A breakaway boom end turns on this upright pin, which also holds the spring that seats it. Heights count from the underside of the 10 mm steel swing arm, which has a 16.1 mm hole for the pin and turns with it. An 8 mm hardened cross pin sits at 30.8 and runs in a V under a fixed barrel. Bushes of 16.1 mm bore guide the pin from 38 to 54 and from 94 to 108. There a 68 mm long spring starts, topped by a 6 mm washer with a 12.5 mm bore and an M12 lock nut 14.4 mm high. The spring pulls with 630 N, and about 1,300 N as the V lifts; the boom end bends the pin with up to 30 N m. It works greased, outdoors; 400 are needed a year.

The spring's force should not depend on the fitter, so the pin has a shoulder at 176 mm. The nut draws the washer down onto it, and the spring is then exactly 68 mm long. Above it a 12 mm end reaches to 204 mm, which leaves about 8 mm beyond the nut.

The body is 15.9 mm, to turn freely in the bushes. Its weakest place is the cross hole, below the lower bush, where the whole 30 N m acts. The hole lies along the neutral axis of that bending, so about 317 mm³ remain: 95 MPa. The spring adds 1,300 / 77 mm² = 17 MPa.

S355 bar is strong enough and welds to the arm without preheating. The pin is turned, with a head of 24 × 3 mm under the arm, so that the boom end's weight does not hang on the weld alone. The cross hole is reamed to 7.97 mm after welding, so the hardened pin is a press fit.

CAD program (CadQuery, mm):

```python
"""Tip pin."""

import math
import cadquery as cq

SMALL_PIN = 16
BUSH = (22, 30, 2)
BARREL_Z = (-108, -22)
TIP_ARM_Z = -128
CAM_SLOPE = 40
CAM_DEPTH = 16
CAM_PIN = (8, 40)
CAM_ROOT, CAM_PIN_HOLE = BARREL_Z[0] + CAM_DEPTH, CAM_PIN[0] - 0.03
CAM_PIN_Z = CAM_ROOT - CAM_PIN[0] / 2 / math.cos(math.radians(CAM_SLOPE))
TIP_SPRING = dict(wire=5, outer=32, active_coils=7, free_length=82, fitted_length=68)  # 630 N seated: the tip gives way at 17 N m, and returns from 60 degrees
TIP_SPRING_Z = BARREL_Z[1] + BUSH[2]
TIP_SHOULDER = TIP_SPRING_Z + TIP_SPRING["fitted_length"] - TIP_ARM_Z
TIP_THREAD = TIP_SHOULDER + 4, TIP_SHOULDER + 28

head_r = 24 / 2
shank_r = (SMALL_PIN - 0.1) / 2
thread_r = 12 / 2
lead = 1
shoulder_lead = (shank_r - thread_r) / 2

pin = (
    cq.Workplane("XZ")
    .polyline([
        (0, -3),
        (head_r - lead, -3),
        (head_r, -3 + lead),
        (head_r, -lead),
        (head_r - lead, 0),
        (shank_r, 0),
        (shank_r, TIP_SHOULDER - shoulder_lead),
        (shank_r - shoulder_lead, TIP_SHOULDER),
        (thread_r, TIP_SHOULDER),
        (thread_r, TIP_THREAD[1] - lead),
        (thread_r - lead, TIP_THREAD[1]),
        (0, TIP_THREAD[1]),
    ])
    .close()
    .revolve(360, (0, 0, 0), (0, 1, 0))
)

# cross hole for the cam pin
cam_pin_hole = (
    cq.Workplane("YZ", origin=(0, 0, CAM_PIN_Z - TIP_ARM_Z))
    .circle(CAM_PIN_HOLE / 2)
    .extrude(SMALL_PIN / 2, both=True)
)

result = pin.cut(cam_pin_hole)
```
